A robot's wrist bends 128° each way, and this fork carries the tool drive round that joint. From the crossing of the bend axis (y) and the roll axis (x forward), in mm: the bend reducer seats at y = −104 with a 170 pilot and 20 M8 on 190. The tool reducer seats at x = 160 with a 146 pilot and 16 M6 on 174. On the left, bearing cartridges 50 across stand at x = 0 and 104, with flanges on y = 72, and an idler's 30 mm pin at x = 52; three 56 mm gears there need grease under a cover at y = 102. The front cartridge's shaft drives the tool reducer's input through two 46 mm mitre gears, whose axes cross at x = 104. Between the sides turns the wrist body, from y = −62 to 58, with a neck to the rear, 88 mm thick near the joint and 100 mm farther back. Its head is 106 mm across, with a 148 mm flange, 15 mm thick at the rim, at the right end; a grease nipple at y = 0 reaches 61 mm from the bend axis. The joint peaks at 2,450 N m. Yearly: 1,000.

The fork is short, but it has to hold two reducers and a gear train true to each other under a reversing load. One ductile iron casting does this, sand cast from a split pattern with cores for the ring and the gear rooms.

The right side is a 228 mm ring for the bend reducer. The left cheek is also the gear case. A pocket 178 x 74 mm and 30 mm deep is milled into it, and its floor carries the cartridges and the idler's pin from one face.

The bridge between the sides is a V. At 128° the neck lies 52° from straight ahead, and the bridge's flanks run at about 51°, so the neck passes beside them.

Seats are milled from both sides and the front. A 49 mm way behind the tool reducer lets its input gear through. Two greaseways open to the right.

The part in build123d (millimetres):

```python
"""Yoke."""

import math
from collections import namedtuple
from functools import cache
from build123d import *

def up(z, x=0, y=0):
    return Plane((x, y, z), (1, 0, 0), (0, 0, 1))


def right(y, x=0, z=0):
    return Plane((x, y, z), (1, 0, 0), (0, -1, 0))


def left(y, x=0, z=0):
    return Plane((x, y, z), (1, 0, 0), (0, 1, 0))


def front(x, y=0, z=0):
    return Plane((x, y, z), (0, 1, 0), (1, 0, 0))


def rear(x, y=0, z=0):
    return Plane((x, y, z), (0, 1, 0), (-1, 0, 0))


def polar(r, angle):
    return r * math.cos(math.radians(angle)), r * math.sin(math.radians(angle))


def ring(pcd, count, start=0):
    return [polar(pcd / 2, start + 360 * k / count) for k in range(count)]


def groups(pcd, middles, count, step):
    return [polar(pcd / 2, middle + step * (k - (count - 1) / 2)) for middle in middles for k in range(count)]


def grid(xs, ys):
    return [(x, y) for x in xs for y in ys]


def oblong(x0, x1, y0, y1, r=0):
    return [(x0, y0, r), (x1, y0, r), (x1, y1, r), (x0, y1, r)]


def mirrored(points):
    """A whole outline from its half above the x axis."""
    return points + [(p[0], -p[1], *p[2:]) for p in reversed(points) if p[1]]


STOCK, DRAFT = 4, 1.2  # on cast faces
LEAD_IN = 0.8
EDGE_BREAK = 0.5
DRILL_POINT, JIG_POINT = 140, 118
PITCH = {3: 0.5, 4: 0.7, 5: 0.8, 6: 1, 8: 1.25, 10: 1.5, 12: 1.75, 16: 2, 20: 2.5, 24: 3}
GREASE_PITCH = 1  # M10 x 1 of DIN 71412 nipples and DIN 908 plugs
CENTRE = [(0, 0)]
Land = namedtuple("Land", "name plane d inner spigot stock", defaults=(0, 0, STOCK))  # a round face; a spigot of that height stays inside it
Undercut = namedtuple("Undercut", "name plane d")  # a round face under an overhang
Bore = namedtuple("Bore", "name plane d depth cored lead", defaults=(0, LEAD_IN))
Pad = namedtuple("Pad", "name plane length width r stock", defaults=(25, STOCK))  # a flat, pocket or keyway; the plane is its floor
Root = namedtuple("Root", "name plane d inner r length")  # a flange's face, turned in one sweep with the fillet and the tube that stands on it
Rim = namedtuple("Rim", "name plane d")  # the broken outer edge of a turned face
Holes = namedtuple("Holes", "name plane points d depth kind counterbore pitch", defaults=("drill", None, 0))  # counterbore: diameter, height over the plane; pitch: of a fine thread
Turned = namedtuple("Turned", "start outer inner grooves recesses", defaults=((), (), ()))  # steps (diameter, to z); grooves outside and recesses inside (diameter, from z, width)
RUNNING = 0.1
SLIDE = 0.01
Reducer = namedtuple("Reducer", "ratio case carrier face case_holes carrier_holes seal o_ring case_hole carrier_hole dowel")  # seal: bore, outside, width, z; holes: diameter, from z, to z
Dowel = namedtuple("Dowel", "d length point play", defaults=(RUNNING,))  # pressed in to half its length
BEND = Reducer(101, [(72.05, -31), (79, -31), (79, -20), (84, -20), (84.98, -19), (84.98, -14), (104, -14), (104, 0), (84.98, 0), (84.98, 36), (84, 37), (80, 37), (80, 29), (72.05, 29), (72.05, 19), (69, 19), (69, -17), (72.05, -17)],
               [(21, -32), (72, -32), (72, -17.05), (67, -17.05), (67, 19.05), (72, 19.05), (72, 41), (71, 42), (33.98, 42), (33.98, 46), (33.5, 46.5), (30, 46.5), (30, 41.95), (13.05, 41.95), (13.05, -17.95), (21, -17.95)],
               42, groups(190, (45, 135, 225, 315), 5, 10), ring(116, 12, 15), (144, 160, 8, 29), 173, (9, -14, 0), (11, -32, 42), Dowel(8, 20, (58, 0)))
TWIST = Reducer(65, [(62.05, -15), (72, -15), (72.98, -14), (72.98, 0), (94, 0), (94, 12), (72.98, 12), (72.98, 25), (72, 26), (62.05, 26), (62.05, 14), (57, 14), (57, -6), (62.05, -6)],
                [(12.05, -19), (52, -19), (52, -15), (62, -15), (62, -6.05), (55, -6.05), (55, 14.05), (62, 14.05), (62, 35), (61, 36), (19.98, 36), (19.98, 39), (19, 40), (0, 40), (0, 20.05), (16, 20.05), (16, 7.95), (12.05, 7.95)],
                36, groups(174, (45, 135, 225, 315), 4, 10), ring(100, 12, 15), (124, 146, 8, 27), 152, (6.6, 0, 12), (8, 17, 36), Dowel(8, 20, (50, 0)))


def gauge_hole(plane, depth=8):
    """One of two across a joint, which stand parallel at the axis's zero and then take the mastering gauge's pins."""
    return Holes("gauge hole, H7", plane, CENTRE, 6, depth, "jig ream")


def grease_way(name, plane, points, depth, counterbore=None):
    return Holes(name, plane, points, 10, depth, "tap", counterbore, GREASE_PITCH)


BEND_Y = -104  # the axis 5 reducer's seat
TWIST_X, CROSS_X, CHEEK_Y, POCKET_Y = 160, 104, 102, 72
YOKE_RING = [(0, -BEND_Y + 2 * STOCK), (114, -BEND_Y + 2 * STOCK), (114, 84, 20), (108, 58), (0, 58)]
YOKE_BRIDGE = mirrored([(150, 70), (118, 70, 10), (62, 0, 12)])
YOKE_BRIDGE_END = mirrored([*YOKE_BRIDGE[:2], (80, 22.5), (79, 0)])  # clears the wrist body's flange
YOKE_FLANGE = [(0, 136), (94, 136, 10), (94, TWIST_X + 2 * STOCK), (0, TWIST_X + 2 * STOCK)]
CHEEK_FRONT = [(158.5, -74, 10), (155.5, 74, 10)]
LEFT_CHEEK, RIGHT_CHEEK = [*CHEEK_FRONT, (-70, 70, 68), (-70, -70, 68)], [*CHEEK_FRONT, (40, 74, 10), (40, -74, 10)]
CARTRIDGE_HOLES = Holes("flange screws", up(78), groups(61, (90, 270), 2, 60), 5.5, 8)
IDLER_SEAT, IDLER_WIDTH = 82, 15.9
IDLER_TOP = IDLER_SEAT + IDLER_WIDTH
IDLER_PIN = Turned(POCKET_Y - 2, [(30 - SLIDE, 79), (20, IDLER_SEAT), (15 - SLIDE, IDLER_TOP - 0.2)])
COVER_HALF = 54
COVER_BOLTS = [(side * (CROSS_X / 2 + polar(45.5, a)[0]), polar(45.5, a)[1]) for side in (-1, 1) for a in (-90, -30, 30, 90)]
YOKE_PLUGS = grease_way("axis 6 grease plugs", right(-98, 138), grid((0,), (-43, 43)), 12, (20, 4))
YOKE_CUTS = [
    Pad("cover face", left(CHEEK_Y, CROSS_X / 2), 240, 140), Pad("gear pocket", left(POCKET_Y, CROSS_X / 2), CROSS_X + 74, 74, 37, CHEEK_Y - POCKET_Y),
    Bore("rear cartridge seat", left(POCKET_Y), 50, 12), Bore("front cartridge seat", left(POCKET_Y, CROSS_X), 50, 98, 42),
    *[Holes("cartridge screws", left(POCKET_Y, x), CARTRIDGE_HOLES.points, 5, 12, "tap") for x in (0, CROSS_X)],
    Bore("idler seat", left(POCKET_Y, CROSS_X / 2), 30, 2, 0, 0), Holes("idler screw", left(IDLER_PIN.start, CROSS_X / 2), CENTRE, 6, 10, "tap"),
    Holes("cover screws", left(CHEEK_Y, CROSS_X / 2), COVER_BOLTS, 5, 10, "tap"),
    Land("axis 5 reducer face", right(BEND_Y), 236, 136, stock=5), Bore("axis 5 reducer pilot", right(BEND_Y), 170, 39, 162), Holes("dome screws", right(BEND_Y), BEND.case_holes, 8, 18, "tap"),
    YOKE_PLUGS, Holes("axis 6 grease ways", YOKE_PLUGS.plane, YOKE_PLUGS.points, 8, 76), Holes("accessory threads", right(-99, 140), grid((0,), (-14, 14)), 5, 8, "tap", (8, 3)),
    Land("axis 6 reducer face", front(TWIST_X), 200, 100, stock=5), Bore("axis 6 reducer pilot", front(TWIST_X), 146, 16, 108), Bore("input gear way", front(138), 49, 24, 0, 0),
    Holes("nose screws", front(TWIST_X), TWIST.case_holes, 6, 13, "tap")]
YOKE_GAUGE = gauge_hole(up(72, 0, 80))


def path(points):
    """The closed line round the corners, as (from, to) for a straight and (from, through, to) for an arc."""
    turns = []
    for before, corner, after in zip(points[-1:] + points[:-1], points, points[1:] + points[:1]):
        here = Vector(*corner[:2])
        if len(corner) < 3 or not corner[2]:
            turns.append((here,))
            continue
        a, b = (Vector(*before[:2]) - here).normalized(), (Vector(*after[:2]) - here).normalized()
        half = math.acos(a.dot(b)) / 2
        run, rise = corner[2] / math.tan(half), corner[2] / math.sin(half) - corner[2]
        turns.append((here + a * run, here + (a + b).normalized() * rise, here + b * run))
    steps = []
    for turn, following in zip(turns, turns[1:] + turns[:1]):
        if len(turn) == 3:
            steps.append(turn)
        if (following[0] - turn[-1]).length > 1e-6:
            steps.append((turn[-1], following[0]))
    return steps


def outline(points):
    return Face(Wire([Edge.make_line(*step) if len(step) == 2 else Edge.make_three_point_arc(*step) for step in path(points)]))


def disc(d, x=0, y=0):
    return Pos(x, y) * Face(Wire.make_circle(d / 2))


def spots(plane, points, z=0):
    return [plane.location * Pos(x, y, z) for x, y in points]


def spin(profile, plane=Plane.XY, mode=Mode.ADD):
    """Revolves a profile (radius, z) about the plane's normal."""
    revolve(plane.location * Plane.XZ.location * outline(profile), Axis(plane.origin, plane.z_dir), mode=mode)


def slab(points, plane, height, mode=Mode.ADD):
    extrude(plane.location * outline(points), height, plane.z_dir, mode=mode)


def rod(d, plane, height, mode=Mode.ADD):
    extrude(plane.location * disc(d), height, plane.z_dir, mode=mode)


def inset(points, by):
    """The outline moved inward."""
    flat = [Vector(*p[:2]) for p in points]
    way = math.copysign(1, sum(a.cross(b).Z for a, b in zip(flat, flat[1:] + flat[:1])))
    moved = []
    for before, here, after, corner in zip(flat[-1:] + flat[:-1], flat, flat[1:] + flat[:1], points):
        a, b = (Vector(0, 0, way).cross(step.normalized()) for step in (here - before, after - here))
        there = here + (a + b) * (by / (1 + a.dot(b)))
        moved.append((there.X, there.Y, *corner[2:]))
    return moved


def boss(points, plane, height, edge=0, draft=0, both_edges=False, mode=Mode.ADD):
    """A cast block that stands on the plane, with draft and a rounded top edge."""
    with BuildPart() as block:
        loft([outline(points), Pos(0, 0, height) * outline(inset(points, height * math.tan(math.radians(draft))))], ruled=True) if draft else slab(points, Plane.XY, height)
        if edge:
            rims = block.edges().group_by(Axis.Z)
            fillet(rims[-1] + rims[0] if both_edges else rims[-1], edge)
    add(plane.location * block.part, mode=mode)


def wedge(points, plane, thick, edge=0):
    """A cast plate that stands across the parting, with draft on both faces toward +v."""
    with BuildPart() as block:
        loft([Rot(DRAFT, 0, 0) * outline(points), Pos(0, 0, thick) * Rot(-DRAFT, 0, 0) * outline(points)], ruled=True)
        if edge:
            faces = block.faces().sort_by(Axis.Z)
            fillet(faces[0].edges() + faces[-1].edges(), edge)
    add(plane.location * block.part)


def draft_face(plane, d, inner=0, halves=(-1, 1)):
    """Gives a round cast face draft, down and up from the parting at z = 0."""
    for way in halves:
        slanted = Plane(plane.origin, plane.x_dir, plane.z_dir + (0, 0, way * math.tan(math.radians(DRAFT))))
        spin(oblong(inner / 2, d / 2, 0, 3 * STOCK), slanted, Mode.SUBTRACT)


def both_halves(parting):
    """Makes the drag half of a casting the mirror image of its cope half."""
    split(bisect_by=parting)
    mirror(about=parting)


def blend(part, radius, *middles):
    """Rounds the inside corners of a casting whose edges have these middles."""
    fillet([min(part.edges(), key=lambda edge: (edge @ 0.5 - Vector(middle)).length) for middle in middles], radius)


def tap_drill(holes):
    """Diameter and full depth of the drilled hole."""
    if holes.kind == "tap":
        pitch = holes.pitch or PITCH[holes.d]
        return round(holes.d - pitch + 1e-6, 1), holes.depth + 2 * pitch
    return {"ream": (holes.d - 0.3, holes.depth + 2), "jig ream": (holes.d - 0.3, holes.depth)}.get(holes.kind, (holes.d, holes.depth))


def drill_cone(d, angle=DRILL_POINT):
    return d / 2 / math.tan(math.radians(angle / 2))


def drill(holes):
    core, deep = tap_drill(holes)
    mouth = [(0, holes.counterbore[1]), (holes.counterbore[0] / 2, holes.counterbore[1]), (holes.counterbore[0] / 2, 0)] if holes.counterbore else [(0, 0)]
    below = [(core / 2, -z) for z in sorted({holes.depth, deep}) if core < holes.d]
    tip = deep + drill_cone(core, JIG_POINT if holes.kind.startswith("jig") else DRILL_POINT)
    with BuildPart() as hole:
        spin(mouth + [(holes.d / 2, 0), (holes.d / 2, -holes.depth)] + below + [(0, -tip)])
    add([place * hole.part for place in spots(holes.plane, holes.points)], mode=Mode.SUBTRACT)


def arc_slot(pcd, middle, span, width):
    a, b, near, far = middle - span / 2, middle + span / 2, (pcd - width) / 2, (pcd + width) / 2
    tips = [Vector(polar(pcd / 2, end)) + Vector(polar(width / 2, end + turn)) for end, turn in ((a, -90), (b, 90))]
    arcs = [(polar(far, a), polar(far, middle), polar(far, b)), (polar(far, b), tips[1], polar(near, b)), (polar(near, b), polar(near, middle), polar(near, a)), (polar(near, a), tips[0], polar(far, a))]
    return Face(Wire([Edge.make_three_point_arc(*arc) for arc in arcs]))


def machine(cuts):
    """Takes the machined features off the part that is being built."""
    for cut in cuts:
        if isinstance(cut, Holes):
            drill(cut)
        elif isinstance(cut, Bore):
            r = cut.d / 2
            mouth = [(r, -cut.lead), (r + cut.lead, 0)] if cut.lead else [(r, 0)]
            spin([(0, -cut.depth), (r, -cut.depth), *mouth, (0, 0)], cut.plane, Mode.SUBTRACT)
        elif isinstance(cut, Land):
            r, top = cut.inner / 2, cut.spigot or cut.stock
            edge = [(r - LEAD_IN, top), (r, top - LEAD_IN)] if cut.spigot else [(r, top)]
            spin([(r, 0), (cut.d / 2, 0), (cut.d / 2, top), *edge], cut.plane, Mode.SUBTRACT)
        elif isinstance(cut, Root):
            spin([(cut.inner / 2, 0, cut.r), (cut.d / 2, 0), (cut.d / 2, cut.length), (cut.inner / 2, cut.length)], cut.plane, Mode.SUBTRACT)
        elif isinstance(cut, Rim):
            r = cut.d / 2
            spin([(r - 2 * EDGE_BREAK, EDGE_BREAK), (r + EDGE_BREAK, -2 * EDGE_BREAK), (r + EDGE_BREAK, EDGE_BREAK)], cut.plane, Mode.SUBTRACT)
        elif isinstance(cut, Undercut):
            rod(cut.d, cut.plane, STOCK, Mode.SUBTRACT)
        elif isinstance(cut, Pad):
            slab(oblong(-cut.length / 2, cut.length / 2, -cut.width / 2, cut.width / 2, cut.r), cut.plane, cut.stock, Mode.SUBTRACT)
        else:
            extrude([cut.plane.location * arc_slot(cut.pcd, middle, cut.span, cut.width) for middle in cut.middles], cut.stock, cut.plane.z_dir, mode=Mode.SUBTRACT)


@cache
def yoke_skin():
    with BuildPart() as part:
        spin(YOKE_FLANGE, front(0))
        for face in (rear(137), front(TWIST_X + 5)):
            draft_face(face, 200, halves=(1,))
        spin(YOKE_RING, right(0))
        wedge(RIGHT_CHEEK, right(-67), 33.5, 7)
        blend(part, 6, (108, -100, 35))
        for face in (left(-66), right(BEND_Y - 5)):
            draft_face(face, 244, halves=(1,))
        wedge(YOKE_BRIDGE, right(70), 111)
        slab(YOKE_BRIDGE_END, right(-30), 40)
        wedge(LEFT_CHEEK, right(CHEEK_Y - 3.5), 36.5, 7)
        wedge(oblong(-COVER_HALF, CROSS_X + COVER_HALF, -COVER_HALF, COVER_HALF, COVER_HALF - 2), right(CHEEK_Y + STOCK), 16 + STOCK)
        blend(part, 3, (-COVER_HALF, 98, 0))
        both_halves(Plane.XY)
        boss(oblong(-12, 12, -4, 4, 3), right(-99, 142, -24), 4, 2)
    return part.part


@cache
def yoke_room():
    with BuildPart() as part:
        rod(162, right(-63), 102)
        draft_face(left(-63), 170)
        rod(108, front(138), 60)
        rod(42, front(CROSS_X), 40)
        rod(42, left(-22, CROSS_X), POCKET_Y + 30)
        boss(oblong(-33, CROSS_X + 33, -33, 33, 32), right(CHEEK_Y + 30), CHEEK_Y + 30 - POCKET_Y - STOCK, 3)
    return part.part


with BuildPart() as part:
    add(yoke_skin())
    add(yoke_room(), mode=Mode.SUBTRACT)
    machine(YOKE_CUTS + [YOKE_GAUGE])

result = part.part
```
